An end wall of a folding crate needs its outline: two posts and a head. It swings inward by 90° on a fixed 3.8 mm rod and must never come off it.

Datum: floor, centre line, and the plane through the axes of the wall's 3.8 mm horizontals, which reach 227 mm each side.
- Rod axis: 48 mm up, 7.4 mm outside the plane.
- Posts: axes 225 mm each side and 3.5 mm outside the plane, where hooks on the crate's sides catch them at 158 and 450 mm up.
- The wall's uprights run straight up outside the horizontals and are joined to the head too.
- Roof wires: undersides at 555 mm. They must be free to dip 7 mm.

A dog leans on the wall with 100 N. The crate is painted after assembly. Two walls a crate make 200,000 a year.

One S355 wire of 3.8 mm can be posts, head and hinge together, so there is no separate hinge to buy or weld. A CNC bender forms it.

The posts lie outside the horizontals, where they can be welded at each crossing. Near the top they step inward by 3.5 mm at 10°, over about 20 mm, which brings the head into the plane of the horizontals. The uprights then cross the head without a bend. Its axis is at 545.6 mm, which leaves the roof 7.5 mm to dip.

At the foot each post curls round the rod at a 4.2 mm centre-line radius, which gives 0.4 mm of play for paint and weld scatter. The ends leave the bender as open U shapes, 4.6 mm wide inside, and are lifted round the rod from below. They are then closed to 202°, and the 10.5 mm tail comes within about 0.7 mm of the post, so a 3.8 mm rod cannot escape.

The model, in CadQuery:

```python
"""Wall frame, drawn with its eyes closed: x runs along the wall from the centre line, y up from the floor and z outward from the plane of the horizontals."""

from math import cos, pi, radians, sin, tan
import cadquery as cq

HEAVY = 3.8
BEND = 1.5
BURR = 0.5
SINK = 0.3
ON_HEAVY = (HEAVY + HEAVY) / 2 - SINK  # from a heavy wire to one welded on it
DISH_ANGLE = 10  # a frame's posts step into the layer of the uprights
DISH = ON_HEAVY / tan(radians(DISH_ANGLE))
PLAY = 0.2
EYE_R = HEAVY + 2 * PLAY
TOP_Z = 556.9
TOP_GIVE = 7.5  # room to press an end down and unhook a wall; under more load its long wires rest on the wall
WALL_Y = 225
WALL_TOP = TOP_Z - HEAVY - TOP_GIVE
PIVOT_CURL = 202
PIVOT_TAIL = 10.5
PIVOT_R = HEAVY + PLAY / 2
PIVOT_SEAT = (EYE_R - PIVOT_R) / tan(radians(PIVOT_CURL - 180) / 2)  # a wall stands on its rod, in the narrow end of its eyes
ROD_Z = 48


def wire(d, corners, burr=BURR):
    """Round wire, bent at each corner; a corner's fourth number is a radius of its own."""
    points = [cq.Vector(*corner[:3]) for corner in corners]
    edges = []
    here = points[0]
    for before, at, after, corner in zip(points, points[1:], points[2:], corners[1:]):
        into, out = (at - before).normalized(), (after - at).normalized()
        reach = (*corner, BEND * d)[3] * tan(into.getAngle(out) / 2)
        start = at - into * reach
        if (start - here).Length > 0.001:
            edges.append(cq.Edge.makeLine(here, start))
        here = at + out * reach
        edges.append(cq.Edge.makeTangentArc(start, into, here))
    if (points[-1] - here).Length > 0.001:
        edges.append(cq.Edge.makeLine(here, points[-1]))
    path = cq.Wire.assembleEdges(edges)

    return (
        cq.Workplane(cq.Plane(origin=points[0], normal=points[1] - points[0]))
        .circle(d / 2)
        .sweep(path, transition="transformed")
        .faces("%PLANE")
        .edges()
        .chamfer(burr)
    )


def curl(start, ahead, side, angle, tail=0, radius=EYE_R):
    """Corners of a curl and its straight tail."""
    ahead, side, half = cq.Vector(*ahead), cq.Vector(*side), radians(angle) / 2
    centre = cq.Vector(*start) + side * radius

    def ray(a):
        return ahead * sin(a) - side * cos(a)

    corners = [
        (*(centre + ray(k * half) * (radius / cos(half / 2))).toTuple(), radius)
        for k in (0.5, 1.5)
    ]
    end = centre + ray(2 * half) * radius + ray(2 * half + pi / 2) * tail
    return [*corners, end.toTuple()]


def mirrored(corners):
    """The corners, followed by their mirror image."""
    return [*corners, *((-c[0], *c[1:]) for c in reversed(corners))]


def pivot_eye(x):
    """An open U as bent; its tail is pressed in once the wall hangs on the rod."""
    return curl((x, ROD_Z - PIVOT_SEAT, ON_HEAVY), (0, -1, 0), (0, 0, 1), PIVOT_CURL, PIVOT_TAIL)[::-1]


post = [(WALL_Y, WALL_TOP - DISH, ON_HEAVY), (WALL_Y, WALL_TOP, 0)]

result = wire(HEAVY, mirrored(pivot_eye(WALL_Y) + post))
```
